Rain must not enter a car's tailgate through the hole for its key lock, and this part closes the gap round the lock. The hole is 34 mm in a skin 0.8 mm thick. The lock stands in its middle, with a 38 mm collar whose top is 3.4 mm below the skin's mid-plane. A snap-on bezel covers the outside: its fingers, 28.3 mm across, pass down inside this part to just above the collar, and its flat underside is 8.9 mm above the collar's top. The bezel's snap is light, so it must not be pushed off. The part is fitted by hand, sees -40 to 80 C, sun and washing, and is needed 300,000 times a year.

EPDM stands sun, water and cold, and a ring with a single waist can be compression moulded. The mould parts at the rims of the flanges, which keeps flash off the waist, and once the core is drawn the soft ring is stripped out of the plates round its waist and lip.

The waist is 34.6 mm in diameter, so the 34 mm hole squeezes it by 0.3 mm all round. Flanges of 36.8 mm above and below keep the skin's edge in place, and their sloping sides lead it into the waist. The base sits on the collar. The bore of 29.5 mm leaves 0.6 mm round the bezel's fingers, but only about 0.3 mm once the hole has squeezed the ring. The fingers spring out by 0.6 mm when they snap on, so as their tips pass the skin they squeeze the soft rubber against the hole's edge by the other 0.3 mm. It is 2.5 mm thick there, and gives up and down and into the gaps between the fingers.

The ring also has to be held down without loading the bezel much. A solid top would push hard for a small error in height, so only a thin lip rises from the body. It is 0.7 mm taller than the space under the bezel and bends, which keeps the ring on its collar with a light push.

The part in CadQuery (millimetres):

```python
"""Sealing ring. The edge of the hole in the tailgate's skin lies in its waist. The bezel bends its lip, which holds it on the collar.

z = 0 is 34.5 mm below the collar's top, and z points out of the car."""

import cadquery as cq

WALL = 2
COLLAR_D = 38
COLLAR_Z = 34.5
NOSE_D = 26
BEZEL_TOP = 45.4
WAIST_D, SEAL_TOP, SEAL_SQUEEZE = 34.6, 41, 0.7

inner, outer, waist, tip = NOSE_D / 2 + 1.75, COLLAR_D / 2 - 0.6, WAIST_D / 2, BEZEL_TOP - WALL + SEAL_SQUEEZE
lip = ((inner + 2, SEAL_TOP), (waist + 0.6, tip - 0.6), (waist - 0.3, tip), (inner, SEAL_TOP))
ring = (
    cq.Workplane("XZ")
    .polyline([
        (inner, COLLAR_Z),
        (outer, COLLAR_Z - 0.2),
        (outer, COLLAR_Z + 1.2),
        (waist, COLLAR_Z + 2.5),
        (waist, SEAL_TOP - 2.2),
        (outer, SEAL_TOP - 1),
        (outer, SEAL_TOP),
        *lip,
    ])
    .close()
    .revolve(360, (0, 0, 0), (0, 1, 0))
)

# the four edges of the waist
ring = ring.edges(cq.selectors.BoxSelector((-1, -1, COLLAR_Z + 1), (1, 1, SEAL_TOP - 0.5))).fillet(0.5)

# the root of the lip, the middle one of the three circles at SEAL_TOP
ring = (
    ring.edges(cq.selectors.BoxSelector((-1, -1, SEAL_TOP - 0.1), (1, 1, SEAL_TOP + 0.1)))
    .edges(cq.selectors.RadiusNthSelector(1))
    .fillet(0.3)
)

result = ring
```
